- Clamped on a sewing machine's presser bar, 8 mm thick. It stops the bar from turning, limits its travel to 9.5 mm, and is what hand lever and pedal lift.
- Datum: the bar's axis, and the lower end of an upright slot in the head's rear wall. The slot is 5 mm wide and 23.5 mm high, with 1.5 mm corner radii, from 27 to 35 mm behind the axis.
- Hand lever: a cam 5 mm thick pushes from below, 40 to 51 mm behind the axis.
- Pedal lever: a round nose, 8 mm high and 5 mm thick, 45 to 50 mm behind the axis. With the bar fully down its centre is 7 mm up.
- A finger 18 mm behind the axis and 20.6 mm up must be raised at least 2 mm at full lift, to free the thread.
- Spring load up to 54 N.
- 2,000 a year.

One block does all four jobs: a head round the bar and a long tail through the slot. It is milled from C45 bar, because bore, tail and window must lie true to each other.

The slot is 23.5 mm high and the travel 9.5 mm, so the guide is 14 mm high and the slot's ends are the stops. At full lift its top stands 23.5 mm up and raises the finger by 2.9 mm. The tail is 4.9 mm wide, which leaves 0.1 mm of play against turning. Its edges have 1.5 mm chamfers, which clear the slot's 1.5 mm corner radii, so the tail meets the slot's ends flat and has its full 9.5 mm. With 0.9 mm chamfers it would strike 0.2 mm before either end, and the travel would be only 9.1 mm. The chamfers run on round the head, whose narrower shoulder beside the tail is 4 mm wide; root radii of 2.1 mm leave them room there.

The tail reaches 56 mm back, over the cam. A window 9 x 8 mm takes the pedal's nose. At the tail's root, 40.5 mm from the pedal's nose, 54 N gives 2.2 N m, or 16 MPa.

An M4 set screw holds the guide at any height on the bar, so it can be set in place.

CAD program (build123d, mm):

```python
"""Presser guide. Its tail runs in the head's slot and lies over the lifter."""

import math
from build123d import *

SMALL_D = 8
PRESSER_Y = 20
GUIDE_HIGH = 14
GUIDE_EDGE = 1.5
PEDAL_Y = (65, 70)
GUIDE_SCREW = (4, GUIDE_HIGH / 2, 180)
ADD = Mode.ADD
CUT = Mode.SUBTRACT
X, Y, Z = Vector(1, 0, 0), Vector(0, 1, 0), Vector(0, 0, 1)
HERE = Location()


def oblong(u0, u1, v0, v1, radius=0):
    return [(u0, v0, radius), (u1, v0, radius), (u1, v1, radius), (u0, v1, radius)]


def outline(points):
    with BuildSketch() as sketch:
        Polygon(*[p[:2] for p in points], align=None)
        for u, v, radius in [p for p in points if len(p) > 2 and p[2]]:
            fillet(sketch.vertices().sort_by_distance((u, v, 0))[0], radius)
    return sketch.sketch


def plane(axis, at):
    """Sketch planes: across x (y, z), across y (x, z), across z (x, y)."""
    return {"x": Plane.YZ.offset(at), "y": Plane.XZ.offset(-at), "z": Plane.XY.offset(at)}[axis]


def pad(axis, shape, start, end, mode=ADD, at=HERE, draft=0):
    """Extrudes an outline or a sketch along an axis; with a draft in degrees it narrows from start to end."""
    sketch, base = outline(shape) if isinstance(shape, list) else shape, plane(axis, start)
    onward = {"x": X, "y": Y, "z": Z}[axis] * math.copysign(1, end - start)
    solid = extrude(base * sketch, abs(end - start), dir=onward, mode=Mode.PRIVATE)
    if draft:
        solid = solid.solid().draft([face for face in solid.faces() if abs(face.normal_at().dot(onward)) < 0.5], Plane(base.origin, z_dir=onward), draft)
    add(at * solid, mode=mode)


def boss(axis, centres, d, start, end, mode=ADD, at=HERE):
    """Cylinders along an axis, at one centre or a list of them."""
    middle = plane(axis, (start + end) / 2).location
    with Locations(*[at * middle * Pos(*c) for c in (centres if isinstance(centres, list) else [centres])]):
        Cylinder(d / 2, abs(end - start), mode=mode)


def bore(axis, centres, d, start, end, at=HERE):
    boss(axis, centres, d, start, end, CUT, at)


def side_hole(d, z, turn, reach=45, at=HERE):
    """A radial hole from the z axis outward, for a set screw."""
    bore("x", (0, z), d, 0, reach, at * Rot(0, 0, turn))


with BuildPart() as guide:
    pad("z", [(-9, -7, 2), (6.5, -7, 2), (6.5, 7), (2.45, 7, 2.1), (2.45, 56), (-2.45, 56), (-2.45, 7, 2.1), (-9, 7, 2)], 0, GUIDE_HIGH)
    chamfer(guide.edges().filter_by(Plane.XY), GUIDE_EDGE)  # clears the round corners of the slot; the tail's root radii leave it room on the head
    pad("x", oblong(PEDAL_Y[0] - PRESSER_Y - 2, PEDAL_Y[1] - PRESSER_Y + 2, 3, 11, 1.6), -3, 3, CUT)
    bore("z", (0, 0), SMALL_D, 0, 14)
    side_hole(*GUIDE_SCREW)

result = guide.part
```
